One end of the rod that keeps a transfer arm's gripper level needs a fixed point on the turret, 60 mm behind and 271 mm above the middle of a machined pad there, and any give in that point tilts the blank. The pad offers four M10 threads at the corners of a 38 mm square and two 8 mm dowel holes 44 mm apart on its horizontal centre line. The rod's centre plane lies 18.5 mm from the pad's plane, on the turret's side of it; its end is carried on a 20 mm pin that reaches 14 mm past that plane, to the side that the pad faces, and is clamped by an M12 screw that reaches 35 mm past it. The rod pushes and pulls with up to 1.2 kN, at 50° to 160° from the rearward horizontal, in a press shop's oil mist, and 300 arms are built a year.

The part doesn't move relative to the turret, so stiffness counts for more than mass. Ductile iron, cast in green sand, gives it cheaply at this volume.

Foot and pin face lie in one plane, so one milling set-up cuts the foot, the dowel holes and the pin seat, and their positions don't depend on re-clamping. The foot is 66 mm square and 33 mm thick, or 30 mm under the screw heads.

Between foot and eye runs a 30 mm deep I-section with an 8 mm web, parted in its middle and drafted to both sides. It is about 40 mm wide at its narrowest. Bending is worst a little lower, 200 mm from the pin, where it is 46 mm wide: 1.2 kN gives 240 N m and about 27 MPa.

The boss at the eye is 38 mm thick. It holds a 20 mm seat, 15 mm deep, so the pin doesn't touch bottom, and then an M12 thread right through. The foot's screws, at 27 mm radius, share the 1.2 × 277 = 332 N m of turning moment at about 3.1 kN each.

CAD program (build123d, mm):

```python
"""Rod anchor. The origin is the arm's, on the turret's turning axis at the underside of its base: x runs to the rear, z up, and y out of the pad, whose middle is at (92, 116, 134)."""

import math
from collections import namedtuple
from functools import cache
from build123d import *

def polar(r, angle, about=(0, 0)):
    return (about[0] + r * math.cos(math.radians(angle)), about[1] + r * math.sin(math.radians(angle)))


def circle_of(r, count, first=0, about=(0, 0)):
    return [polar(r, first + 360 * k / count, about) for k in range(count)]


def corners_of(a, b, about=(0, 0)):
    return [(about[0] + i * a, about[1] + j * b) for i, j in ((1, 1), (-1, 1), (-1, -1), (1, -1))]


SHOULDER = (-115, 280)
REAR_ARM = polar(295, 25)  # the pin, from the arm's shoulder axis
ANCHOR_PIN = (SHOULDER[0] + REAR_ARM[0], SHOULDER[1] + REAR_ARM[1])
STOCK = 3  # machining allowance on castings
DRAFT = 1.5
LEAD = 0.5  # lead-in chamfer of seats and shafts
CLEAR = {3: 3.4, 4: 4.5, 5: 5.5, 6: 6.6, 8: 9, 10: 11, 12: 13.5}
PITCH = {3: 0.5, 4: 0.7, 5: 0.8, 6: 1, 8: 1.25, 10: 1.5, 12: 1.75}
ANCHOR_T, ANCHOR_FOOT, ANCHOR_EYE_Y = 30, (92, 134), 154
ANCHOR_SIDE = [(70, 112, 10), (114, 112, 10), (420, 190, -300), (*ANCHOR_PIN, 25), (80, 165, 20)]
ANCHOR_POCKET = [(94, 205, 23), (420, 190, -300), (136, 343, 20)]
ANCHOR_SCREWS, ANCHOR_DOWELS = corners_of(19, 19, ANCHOR_FOOT), circle_of(22, 2, 0, ANCHOR_FOOT)
ROD_Y = 97.5
BALL_W = 25
PIN_D = 20
PIN_SEAT = 14
SPACER_T = 6
BOSS_D, BOSS_Y = 50, ROD_Y + BALL_W / 2 + SPACER_T
WAYS = {"+X": (1, 0, 0), "-X": (-1, 0, 0), "+Y": (0, 1, 0), "-Y": (0, -1, 0), "+Z": (0, 0, 1), "-Z": (0, 0, -1)}


def side(y):
    """A sketch plane for (x, z) at y. It faces -y."""
    return Plane.XZ.offset(-y)


def level(z):
    return Plane.XY.offset(z)


def spans(circles, inset=0):
    """The straights of a belt run anticlockwise round circles (x, y, r); it passes inside those with a negative r."""
    out = []
    for (x0, y0, r0), (x1, y1, r1) in zip(circles, circles[1:] + circles[:1]):
        way = math.degrees(math.atan2(y1 - y0, x1 - x0) - math.asin((r1 - r0) / math.hypot(x1 - x0, y1 - y0)))
        out.append((polar(r0 - inset, way - 90, (x0, y0)), polar(r1 - inset, way - 90, (x1, y1)), way))
    return out


def belt(circles, inset=0):
    """The face inside that belt."""
    runs, edges = spans(circles, inset), []
    for (x, y, r), (_, start, way_in), (end, stop, way_out) in zip(circles, runs[-1:] + runs, runs):
        if r:
            turn = (way_out - way_in) % 360 if r > 0 else -((way_in - way_out) % 360)
            edges.append(Edge.make_three_point_arc(start, polar(r - inset, way_in + turn / 2 - 90, (x, y)), end))
        edges.append(Edge.make_line(end, stop))
    return Face(Wire(edges))


def pad(w, h, r, at=(0, 0)):
    return [(*spot, r) for spot in corners_of(w / 2 - r, h / 2 - r, at)]


def lean(height, angle=DRAFT):
    return height * math.tan(math.radians(angle))


def drafted(circles, plane, *steps, mode=Mode.ADD):
    """A body through one outline at several places (along the plane's axis, inset)."""
    loft([plane(at) * belt(circles, inset) for at, inset in steps], ruled=True, mode=mode)


def boss(spot, d, plane, foot, top, angle=DRAFT, edge=0):
    """A round boss, d across at its foot."""
    base = plane(foot)
    way = plane(top).origin - base.origin
    cone = Solid.make_cone(d / 2, d / 2 - lean(way.length, angle), way.length, Plane(base.from_local_coords(spot), z_dir=way))
    return cone.fillet(edge, [cone.edges().filter_by(GeomType.CIRCLE).sort_by(SortBy.RADIUS)[0]]) if edge else cone


def point(face, at, spot):
    """The point at a spot of the plane that lies square to face, at the coordinate at."""
    out = list(spot)
    out.insert("XYZ".index(face[1]), at)
    return Vector(*out)


Cut = namedtuple("Cut", "name kind face at spots d depth more")


def tapped(name, face, at, spots, d, depth, pitch=None, through=False):
    return Cut(name, "tap", face, at, spots, d, depth, {"pitch": pitch or PITCH[d], "through": through})


def drilled(name, face, at, spots, d, depth, through=True):
    return Cut(name, "drill", face, at, spots, d, depth, {"through": through})


def sunk(name, face, at, spots, d, depth):
    return Cut(name, "sink", face, at, spots, d, depth, {})


def reamed(name, face, at, spots, d, depth, through=True):
    return Cut(name, "ream", face, at, spots, d, depth, {"through": through})


def bored(name, face, at, spot, d, depth, was=0, island=0, seat=False):
    """A round recess; was: the diameter that is open before; a seat has a lead-in, or that many times the usual one."""
    return Cut(name, "bore", face, at, [spot], d, depth, {"was": was, "island": island, "seat": seat})


def milled(name, face, at, spots, size, depth):
    """A rectangular flat (width, height, corner radius)."""
    return Cut(name, "flat", face, at, spots, size, depth, {})


def machine(cuts):
    tools = []
    for cut in cuts:
        inward = -Vector(WAYS[cut.face])
        for spot in cut.spots:
            top = point(cut.face, cut.at, spot)
            if cut.kind == "flat":
                plane = {"X": Plane.YZ.offset, "Y": side, "Z": level}[cut.face[1]](cut.at)
                tools.append(Solid.extrude(plane * belt(pad(*cut.d, spot)), inward * cut.depth))
                continue
            r, core, lead = cut.d / 2, cut.more.get("island", 0) / 2, LEAD * cut.more.get("seat", False)
            profile = [(core + lead, 0), (r + lead, 0), (r, lead), (r, cut.depth), (core, cut.depth), (core, lead)] if core else [(0, 0), (r + lead, 0), (r, lead), (r, cut.depth), (0, cut.depth)]
            if core:
                profile[0] = (core - lead, 0)
            if cut.kind == "tap" and not cut.more["through"]:
                pilot, floor = r - cut.more["pitch"] / 2, cut.depth + 2.5 * cut.more["pitch"]
                profile[-1:] = [(pilot, cut.depth), (pilot, floor), (0, floor)]
            if cut.kind == "drill" and not cut.more["through"]:  # the drill's point
                profile[-1] = (0, cut.depth + 0.3 * cut.d)
            if cut.kind == "ream" and not cut.more["through"]:  # the drill goes deeper than the reamer
                pilot = r - (0.1 if cut.d < 12 else 0.15)
                profile[-1:] = [(pilot, cut.depth), (pilot, cut.depth + 1), (0, cut.depth + 1)]
            section = Face(Wire.make_polygon(list(dict.fromkeys(profile))))
            tools.append(Plane(top, z_dir=inward) * Solid.revolve(Plane.XZ * section, 360, Axis.Z))
    if tools:
        add(tools, mode=Mode.SUBTRACT)


def creases(part):
    """The edges at which two faces meet at an angle."""
    faces = {}
    for face in part.faces():
        for edge in face.edges():
            faces.setdefault(edge, []).append(face)
    return [e for e, f in faces.items() if len(f) == 2 and f[0].normal_at(e @ 0.5).get_angle(f[1].normal_at(e @ 0.5)) > 8]


def webbed(outline, pocket, near, thick, web):
    """A plate of I-section, parted in its middle."""
    mid = near + thick / 2
    with BuildPart() as plate:
        drafted(outline, side, (near, lean(thick / 2, 2)), (mid, 0), (near + thick, lean(thick / 2, 2)))
        fillet(creases(plate.part), 3)
        for way in (-1, 1):
            with BuildPart(mode=Mode.PRIVATE) as hollow:
                drafted(pocket, side, (mid + way * (thick / 2 + 1), 8), (mid + way * web / 2, 10))
                fillet(hollow.faces().filter_by(Plane.XZ).sort_by(SortBy.AREA)[0].edges(), 4)
            add(hollow.part, mode=Mode.SUBTRACT)
    return plate.part


@cache
def rod_anchor_casting():
    mid = BOSS_Y + 1 + ANCHOR_T / 2
    with BuildPart() as anchor:
        add(webbed(ANCHOR_SIDE, ANCHOR_POCKET, BOSS_Y + 1, ANCHOR_T, 8))
        drafted(pad(66, 66, 11, ANCHOR_FOOT), side, (BOSS_Y - STOCK, lean(19)), (mid, 0), (BOSS_Y + ANCHOR_T + STOCK, lean(17)))
        add([boss(ANCHOR_PIN, BOSS_D + 2, side, mid, BOSS_Y - STOCK, 3), boss(ANCHOR_PIN, BOSS_D + 2, side, mid, ANCHOR_EYE_Y, 3, 4)])
    return anchor.part


def pin_seat(face, at, spot):
    return bored("pin seat", face, at, spot, PIN_D, PIN_SEAT + 1, seat=True)


ROD_ANCHOR_CUTS = [
    milled("foot", "-Y", BOSS_Y - STOCK, [ANCHOR_FOOT], (72, 72, 11), STOCK),
    bored("pin face", "-Y", BOSS_Y - STOCK, ANCHOR_PIN, BOSS_D + 4, STOCK),
    drilled("foot screws", "-Y", BOSS_Y, ANCHOR_SCREWS, CLEAR[10], ANCHOR_T + STOCK),
    reamed("dowels", "-Y", BOSS_Y, ANCHOR_DOWELS, 8, 11, through=False),
    pin_seat("-Y", BOSS_Y, ANCHOR_PIN),
    tapped("pin screw", "-Y", BOSS_Y + PIN_SEAT + 1, [ANCHOR_PIN], 12, ANCHOR_EYE_Y - BOSS_Y - PIN_SEAT - 1, through=True),
    sunk("screw faces", "+Y", BOSS_Y + ANCHOR_T + STOCK, ANCHOR_SCREWS, 18, STOCK),
]

with BuildPart() as anchor:
    add(rod_anchor_casting())
    machine(ROD_ANCHOR_CUTS)

result = anchor.part
```
